A direct-drive motor tilts a drone's camera, and this part holds the motor's stator and both shaft bearings in a housing of 50 mm bore. Its back face, which rests on the housing's lip, is the datum; heights run toward the camera. The bearings (12 x 21 x 5 mm) stand at 0 to 5 and 11 to 16 mm. The stator, 24 mm bore and 42 mm outside, stands at 7.5 to 14.5 mm, and its windings overhang by 1.4 mm. A magnet ring turns round it from 6.5 mm up. Seen from the camera and counted anticlockwise, with 0 degrees toward the yoke's beam, the housing has screw holes at 47, 90 and 313 degrees, 2.5 mm up. A sensor board on the datum face is held at radius 18.5 mm, at 110 and 240 degrees, and the windings' leads leave at that radius at 0 degrees. Loads are 27 N radially and 0.3 N m. The camera must not rattle. Sixty a year.

Stator and bearings must share one axis, or the magnet gap varies and the motor cogs. So I turn the part from 6061 bar, with the stator seat and both bearing seats cut in one chucking, the rear one with a back-boring tool.

A flange 5 mm thick and 49.96 mm across fills the housing. It stays 1.1 mm below the windings and 1.5 mm below the magnet ring. From it rises a tube of 23.96 mm, on which the stator is glued against a 27 mm shoulder. The wall between stator and front bearing is only 1.5 mm, but the stator supports it and the load is 27 N.

Play would show in the picture. The front bearing is pressed into 20.99 mm. The rear one slides in 21.01 mm, with 0.6 mm behind it for a wave spring that takes up the slack in both.

Three radial M2.5 threads hold the flange, where 0.3 N m at 25 mm radius is only 12 N. Two M2 threads take the sensor board, and a 4.5 mm hole passes the leads.

The model, in build123d:

```python
"""Tilt carrier. Its back face, the datum, lies at z = -23, and z runs toward the camera."""

from functools import cache
from math import cos, radians, sin
from build123d import *

PITCH = {2: 0.4, 2.5: 0.45, 3: 0.5, 4: 0.7, 6: 1}
RUN_OUT = 2  # pitches of drilled hole under a blind thread
LEAD_IN = 0.3
GLUE = 0.04
PRESS = 0.01
SLIP, SPRING_GAP = 0.01, 0.6  # play of a floating bearing's G6 seat, and the room behind it for a wave spring
GIMBAL_BEARING = (12, 21, 5, 14.9)
CARRIER_D = 50
CARRIER_TUBE = 24
CARRIER_T = 5
HUB_DEPTH, STACK = {"roll": 19, "tilt": 4.5}, {"roll": 14, "tilt": 7}
FLANGE_DEPTH = {axis: HUB_DEPTH[axis] + STACK[axis] + 6.5 for axis in STACK}
CARRIER_SCREWS = {"roll": (40, 140, 220, 320), "tilt": (47, 90, 313)}
ENCODER_SCREW_R = 18.5
LEAD_HOLE = (18.5, 4.5)
DOWN = (Align.CENTER, Align.CENTER, Align.MAX)


def at(point, way):
    """A place whose z points along way."""
    return Plane(origin=point, z_dir=way).location


def polar(radius, angle):
    return radius * cos(radians(angle)), radius * sin(radians(angle))


def radial(radius, angle, z):
    """A place on a round face, looking outward."""
    return at((*polar(radius, angle), z), (*polar(1, angle), 0))


def bore(places, d, depth):
    with Locations(*places):
        Cylinder(d / 2, depth, align=DOWN, mode=Mode.SUBTRACT)


def tapped(places, d, depth):
    """Blind metric threads, with the drilled room under them."""
    bore(places, d, depth)
    bore(places, d - PITCH[d], depth + RUN_OUT * PITCH[d])


def turned(profile, mode=Mode.ADD):
    """Revolves a half section of (diameter, z) about z."""
    corners = [(d / 2, 0, z) for d, z in profile]
    revolve(Face(Wire.make_polygon(corners)), Axis.Z, mode=mode)


BEARING_GAP = 2.5
GIMBAL_SEAT, GIMBAL_FLOAT, CARRIER_BORE = GIMBAL_BEARING[1] - PRESS, GIMBAL_BEARING[1] + SLIP, GIMBAL_BEARING[1] - 2


def carrier_profile(axis):
    nose, flange = -HUB_DEPTH[axis] - BEARING_GAP, -FLANGE_DEPTH[axis]
    back, stack = flange - CARRIER_T, nose - 1.5 - STACK[axis]
    race, width, tube, outside = GIMBAL_SEAT, GIMBAL_BEARING[2], CARRIER_TUBE - GLUE, CARRIER_D - GLUE
    return [(race + 0.4, nose), (tube - 0.4, nose), (tube, nose - 0.2), (tube, stack), (CARRIER_TUBE + 3, stack), (CARRIER_TUBE + 3, flange), (outside, flange),
            (outside, back + LEAD_IN), (outside - 2 * LEAD_IN, back), (GIMBAL_FLOAT + 2 * LEAD_IN, back), (GIMBAL_FLOAT, back + LEAD_IN),
            (GIMBAL_FLOAT, back + width + SPRING_GAP), (CARRIER_BORE, back + width + SPRING_GAP), (CARRIER_BORE, nose - width), (race, nose - width), (race, nose - 0.2)]


CARRIER_THREAD = 4.8


def carrier_holes(axis):
    """Radial threads for the housing, threads for the encoder board, and the way out for the stator's leads."""
    back = -FLANGE_DEPTH[axis] - CARRIER_T
    return ([radial((CARRIER_D - GLUE) / 2, a, back + CARRIER_T / 2) for a in CARRIER_SCREWS[axis]],
            [at((*polar(ENCODER_SCREW_R, a), back), (0, 0, -1)) for a in (110, 240)], at((LEAD_HOLE[0], 0, back), (0, 0, -1)))


def carrier(axis):
    """Carries the stator outside and both bearings inside; the far one floats on a wave spring"""
    rim, board, lead = carrier_holes(axis)
    with BuildPart() as part:
        turned(carrier_profile(axis))
        tapped(rim, 2.5, CARRIER_THREAD)
        bore(board, 2, CARRIER_T)
        bore([lead], LEAD_HOLE[1], CARRIER_T)
    return part.part


@cache
def make_tilt_carrier():
    return carrier("tilt")


result = make_tilt_carrier()
```
